An indoor robot car of 1.2 kg rolls on four equal wheels, and each needs a tyre that grips smooth floors. The axle runs 33.5 mm above the floor. From the wheel's middle plane, the rim's seat is 48 mm across and ends 11.3 mm to each side. There flanges 50.8 mm across and 1.5 mm thick close it, with outer faces 13 mm from the middle. The tyre shouldn't stand out past them.

Each tyre carries about 3 N and a driven one pushes with 1.2 N. It is fitted by hand, and students must be able to change it. With 12,000 a year, fitting has to be quick.

To push 1.2 N under a 3 N load the tyre needs a friction of 0.4, which natural rubber gives on a clean floor. I mould it in one piece, 67 mm across and 26 mm wide.

It holds by stretch. The beads are moulded 46.9 mm across for the 48 mm seat, about 2% under, and they sit between the flanges, which lie in steps in the tyre's sides. The steps are moulded 0.15 mm wider in radius than the flanges, and as the bead stretches 0.55 mm outward onto its seat they move out with it, which leaves about 0.7 mm of play. No glue is needed, and it pulls off again.

The load is small, so the tyre is hollow, with 1.8 mm under the tread and about 2.2 mm in the sidewalls. The mould's core is 61 mm across inside a 46.9 mm opening, so the rubber stretches 30% as it comes off. Natural rubber takes that.

The tread repeats 24 times: hooked blocks in the middle and shoulder blocks at the edges, about 1 mm high and each with a sipe. Slides form it and draw outward.

CAD program (CadQuery, mm):

```python
"""Tyre."""

import cadquery as cq

TYRE_R, TYRE_W = 33.5, 26
TREAD_PITCHES, TREAD_DEPTH, TYRE_WALL = 24, 1, 1.8
RIM_R = 24
FLANGE_R = 25.4
FLANGE_T = 1.5
BEAD_STRETCH, FLANGE_PLAY = 0.55, 0.15  # the tyre is stretched on, between the flanges
FLANGE_DRAFT = 0.2
FRONT_VIEW = "XZ"


def turned(corners):
    """Revolves an outline (radius, z) about z."""
    return cq.Workplane(FRONT_VIEW).polyline(corners).close().revolve(360, (0, 0, 0), (0, 1, 0))


def flange(seat, lip=FLANGE_R):
    """Corners of the rim's flange, from the tyre's seat outward."""
    return [(seat, TYRE_W / 2 - FLANGE_T - FLANGE_DRAFT), (lip, TYRE_W / 2 - FLANGE_T), (lip, TYRE_W / 2)]


def crown():
    """The tread's section: an arc with rounded shoulders."""
    side, shoulder, seat = TYRE_W / 2 - 0.1, TYRE_R - 1.5, TYRE_R - 3.5
    return (
        cq.Sketch()
        .segment((shoulder, -side), (seat, -side))
        .segment((seat, -side), (seat, side))
        .segment((seat, side), (shoulder, side))
        .arc((shoulder, side), (TYRE_R, 0), (shoulder, -side))
        .assemble()
        .vertices(">X")
        .fillet(1)
    )


def carcass(inside):
    """Corners of the tyre's section under the tread, so far inside its skin."""
    r, half = TYRE_R - TREAD_DEPTH - 0.15 - inside, TYRE_W / 2 - 1.2 * inside
    return [(r - 2.2, half), (r - 1.3, half - 0.7), (r, 5.5)]


def tread_pitch():
    """One pitch of the maze: two hooked blocks and two shoulder blocks, each with its sipe."""
    hook = [(-6, 3.8), (1.8, 3.8), (1.8, 0.55), (-3, 0.55), (-3, -3.8), (-6, -1.4)]
    hook_sipe = [(0.7, 2.7), (-5, 2.7), (-5, -1), (-4, -1), (-4, 1.7), (0.7, 1.7)]
    shoulder = [(14, 1.6), (8.4, 1.6), (7.1, 0.3), (7.1, -4.7), (8.4, -6), (14, -6), (14, -2.7), (10.4, -2.7), (10.4, -1.7), (14, -1.7)]
    shoulder_sipe = [(11.2, 0.5), (8.8, 0.5), (8.2, -0.1), (8.2, -4.3), (8.8, -4.9), (11.2, -4.9), (11.2, -3.9), (9.2, -3.9), (9.2, -0.5), (11.2, -0.5)]
    blocks = cq.Workplane()
    for way in (1, -1):
        plane = cq.Plane(origin=(TYRE_R - 4.5, 0, 0), xDir=(0, 0, way), normal=(1, 0, 0))
        for block, sipe in ((hook, hook_sipe), (shoulder, shoulder_sipe)):
            blocks = blocks.union(
                cq.Workplane(plane).polyline(block).close().polyline(sipe).close().extrude(6)
            )
    envelope = (
        cq.Workplane(FRONT_VIEW)
        .placeSketch(crown())
        .revolve(30, (0, 0, 0), (0, 1, 0))
        .rotate((0, 0, 0), (0, 0, 1), -15)
    )
    return blocks.intersect(envelope)


def make_tyre():
    half = TYRE_W / 2
    hollow = [(0, half - 3.8), (FLANGE_R + 0.5, half - 3.8), (FLANGE_R + 1.8, half - 1.2 * TYRE_WALL)]
    pitch = tread_pitch().val()
    tread = (
        cq.Workplane()
        .polarArray(0, 0, 360, TREAD_PITCHES)
        .eachpoint(lambda loc: pitch.moved(loc))
    )
    return (
        turned(both_walls(flange(RIM_R - BEAD_STRETCH, FLANGE_R + FLANGE_PLAY) + carcass(0)))
        .union(tread)
        .cut(turned(both_walls(hollow + carcass(TYRE_WALL))))
    )


def both_walls(corners):
    return corners + [(r, -z) for r, z in reversed(corners)]


result = make_tyre()
```
